At the mouth of a telescopic boom's middle tube, a side wall must guide the inner tube and take one end of the extending cylinder. The datum is the middle tube's end, on its axis; the tube is 130 wide and 170 mm high, and the wall lies against its right side. Ahead of the end and above the axis, in mm:

- roller pin, 25 across, at 40, −99: 13.5 kN down
- two wear pads, 36 across, at 85, ±38, put in from outside under 60 mm square plates with four M8 on a 42 mm square
- cylinder pin, 30 across, at 2, 160: 15 kN along the boom
- roof plate, its top at 93

The machine works outdoors, and 60 are built a year.

All these points lie in one plane, so one laser-cut S355 plate can hold them, and their spacing comes from a single cut. It is 8 mm thick. The roller pin bears on it with 13,500 / (25 × 8) = 68 MPa and the cylinder pin with 15,000 / (30 × 8) = 62 MPa, both low for this steel.

The plate begins 45 mm behind the tube's end, which gives the weld length along the tube, and runs to 120 mm ahead of it, past the wear pads. Its edge runs round the roller pin at a radius of 38 mm and round the cylinder pin at 34, which leaves 19 mm of metal outside that hole. The pads pass through 36.3 mm holes with M8 threads round them, so they can be changed without drawing the boom apart. Pin holes are finished after welding, in line with the opposite plates.

The part in OpenSCAD (millimetres):

```openscad
// Right collar side, seen from outside: x runs forward along the boom and y upward, from the boom's pivot. The middle tube's end, on its axis, lies at (2050, 188).

$fn = 96;

SLIDE_PLAY = 0.3;
BOOM_V = 188;
PLATE = 8;
MIDDLE = [130, 170];
INNER = [100, 140];
ROLLER_D = 50;
STRIP_T = 4;
COLLAR_ROLLER = [2090, BOOM_V - INNER[1] / 2 - STRIP_T - ROLLER_D / 2];
COLLAR_PAD_U = 2135;
PAD_SPREAD = 38;
PAD_D = 36;
PAD_SCREWS = [for (x = [-21, 21], y = [-21, 21]) [x, y]];
COLLAR_U = [2005, 2170];
COLLAR_DEEP = MIDDLE[1] / 2;
COLLAR_TOP = BOOM_V + COLLAR_DEEP + PLATE;
FIRST_V = 348;
FIRST_U = 2052;
LUG_FRONT = 2100;
EPS = 0.1;

back = COLLAR_U[0];
front = COLLAR_U[1];

// Round holes.
module holes(d, centres) {
    for (centre = centres)
        translate(centre) circle(d = d);
}

// The way in for a wear pad, and the screws of the plate over it.
module pad_holes(centres) {
    holes(PAD_D + SLIDE_PLAY, centres);
    for (centre = centres)
        translate(centre) holes(8, PAD_SCREWS);
}

function side_pads(u) = [[u, BOOM_V - PAD_SPREAD], [u, BOOM_V + PAD_SPREAD]];

// The side of the collar, with the roller's lug below.
module body() {
    hull() {
        offset(r = 12) offset(delta = -12)
            hull() {
                polygon([[back, 90], [front, 105], [front, COLLAR_TOP], [back, COLLAR_TOP]]);
                translate(COLLAR_ROLLER) circle(38);
            }
        translate([front - 4, COLLAR_TOP - 4]) circle(4);
        translate([back, BOOM_V]) square([PLATE, COLLAR_TOP - BOOM_V]);
    }
}

// The lug on top, running down into the body.
module top_lug() {
    hull() {
        translate([FIRST_U, FIRST_V]) circle(34);
        translate([back, BOOM_V]) square([LUG_FRONT - back, COLLAR_TOP - BOOM_V]);
    }
}

module plate() {
    difference() {
        linear_extrude(PLATE, center = true)
            // fillets the inner corner in front of the top lug
            offset(r = -12) offset(delta = 12) {
                body();
                top_lug();
            }
        linear_extrude(PLATE + 2 * EPS, center = true) {
            holes(25, [COLLAR_ROLLER]);
            pad_holes(side_pads(COLLAR_PAD_U));
            holes(30, [[FIRST_U, FIRST_V]]);
        }
    }
}

plate();
```
